A tilting camera cradle has a side plate at each end; this is the one on the undriven side. Origin: the tilt axis, x forward along the lens, y up.

It bolts to a shaft flange, 40 mm across, with a 12 mm pilot and four M4 threads on a 30 mm circle at 45°. Two cross rails end on its inner face at (−65, −78.5) and (−65, 88.5). Each has two M5 threads 18 mm apart, one above the other, and must be adjustable by 10 mm up and down. A lens control box takes M4 screws at (−120, 90) and (−108, 72), a gyro at (−122, −23) and (−122, 5). Three leads cross the plate at (−48, 0).

The plate carries half of a 6 kg cradle, 44 N with acceleration. Everything must stay within 270 mm of the axis. Outdoors; twelve a year.

All its neighbours bolt to flat faces, so a flat plate will do. It is laser-cut from 5 mm 7075, the pilot hole is reamed, and the edges are tumbled because hands reach in here. Then it is anodised black, because bare 7075 pits outdoors.

The body lies behind the axis, from x = −56 to −128 and 217 mm high, which leaves the space beside the lens open. An arm 48 mm wide joins it to the shaft flange. The lower rear corner is cut off at 45°. The farthest corner is about 171 mm from the axis.

The rails' screws run in slots 5.5 mm wide with 38 mm between end centres: 18 mm for the pair and 10 mm of travel each way.

44 N asks little of 5 mm plate, so nine 20 mm holes lighten it, and a tenth at (−48, 0) passes the leads. Together they take out 44 g. The gyro's 4.5 mm holes sit between them, and the box's above.

The part in build123d (millimetres):

```python
"""Right cheek."""

import math
from build123d import *

TILT_STOP_RADIUS = 25.5
STRIKER_ANGLE = 194
TILT_CIRCLE = 30
TILT_PILOT = 12
CHEEK = 5
CHEEK_FRONT, CHEEK_REAR, CHEEK_ARM, CHEEK_HOLE, CHEEK_COLUMNS, MAST, MAST_TOP = -56, -128, 48, 20, (-85, -112), (-106, -90), 174
CHEEK_WAY = -48
LENS_DROP = 11
RAIL_TRAVEL = 10
RAIL_Y = -65
RAIL_HEIGHT = 35
RAIL_PITCH = 28
RAIL_END_SCREW = 9
CAMERA_BOTTOM = -42
CAMERA_TOP = 74
PLATE = (44, 118, 8)
RAILS_Z = (CAMERA_BOTTOM - LENS_DROP - PLATE[2] - RAIL_HEIGHT / 2, CAMERA_TOP - LENS_DROP + PLATE[2] + RAIL_HEIGHT / 2)
LENS_BOX_SCREWS = [(-120, 90), (-108, 72)]
GYRO_SCREWS = [(-122, -23), (-122, 5)]
CLEAR = {2: 2.4, 2.5: 2.9, 3: 3.4, 4: 4.5, 5: 5.5, 8: 9}
X, Y, Z = Vector(1, 0, 0), Vector(0, 1, 0), Vector(0, 0, 1)
DOWN = (Align.CENTER, Align.CENTER, Align.MAX)


def spot(x, y, z, axis=Z, across=None):
    """A place whose z points along axis and whose x points across."""
    return Plane((x, y, z), across or (Y if abs(axis.X) > 0.5 else X), axis).location


def ring_of(circle, count, start=0):
    return [(circle / 2 * math.cos(a), circle / 2 * math.sin(a)) for a in (math.radians(start + 360 * k / count) for k in range(count))]


def on(points, z, axis=Z):
    return [spot(x, y, z, axis) for x, y in points]


def drill(places, d, depth, point=False):
    """Holes that go in against each place's z."""
    with Locations(*places):
        Cylinder(d / 2, depth, align=DOWN, mode=Mode.SUBTRACT)
        if point:
            with Locations((0, 0, -depth)):
                Cone(0, d / 2, d / 2 / math.tan(math.radians(59)), align=DOWN, mode=Mode.SUBTRACT)


def polar(radius, angle):
    return radius * math.cos(math.radians(angle)), radius * math.sin(math.radians(angle))


mast = False
screws = LENS_BOX_SCREWS + GYRO_SCREWS

reach = RAIL_END_SCREW + RAIL_TRAVEL
low, high = RAILS_Z[0] - reach - 6, RAILS_Z[1] + reach + 6
with BuildPart() as plate:
    with BuildSketch() as outline:
        Polygon((CHEEK_FRONT, low), (CHEEK_FRONT, high), (CHEEK_REAR, high), (CHEEK_REAR, low + 45), (CHEEK_REAR + 45, low), align=None)
        fillet(outline.vertices(), 4)
        SlotCenterPoint((CHEEK_FRONT / 2, 0), (0, 0), CHEEK_ARM)
        if mast:
            SlotCenterPoint((sum(MAST) / 2, (high + MAST_TOP) / 2 - 8), (sum(MAST) / 2, MAST_TOP - 8), MAST[1] - MAST[0])
        with Locations(*[(RAIL_Y, z) for z in RAILS_Z]):
            SlotCenterToCenter(2 * reach, CLEAR[5], 90, mode=Mode.SUBTRACT)  # the rails are set to the camera's height, and to balance it
    extrude(amount=CHEEK)
    rows = [RAIL_PITCH * k + 2 - LENS_DROP for k in range(-2, 3)]
    drill(on([(CHEEK_COLUMNS[0], y) for y in rows] + [(CHEEK_COLUMNS[1], y) for y in rows[1:]] + [(CHEEK_WAY, 0)], CHEEK), CHEEK_HOLE, CHEEK)
    drill([spot(0, 0, CHEEK)], TILT_PILOT, CHEEK)
    drill(on(ring_of(TILT_CIRCLE, 4, 45), CHEEK), CLEAR[4], CHEEK)
    if screws:
        drill(on(screws, CHEEK), CLEAR[4], CHEEK)
    if mast:
        drill(on([(sum(MAST) / 2, MAST_TOP - 8 - 13 * k) for k in range(4)], CHEEK), 6.5, CHEEK)  # to tie cables to
        drill([spot(*polar(TILT_STOP_RADIUS, STRIKER_ANGLE), CHEEK)], 6, CHEEK)

result = plate.part
```
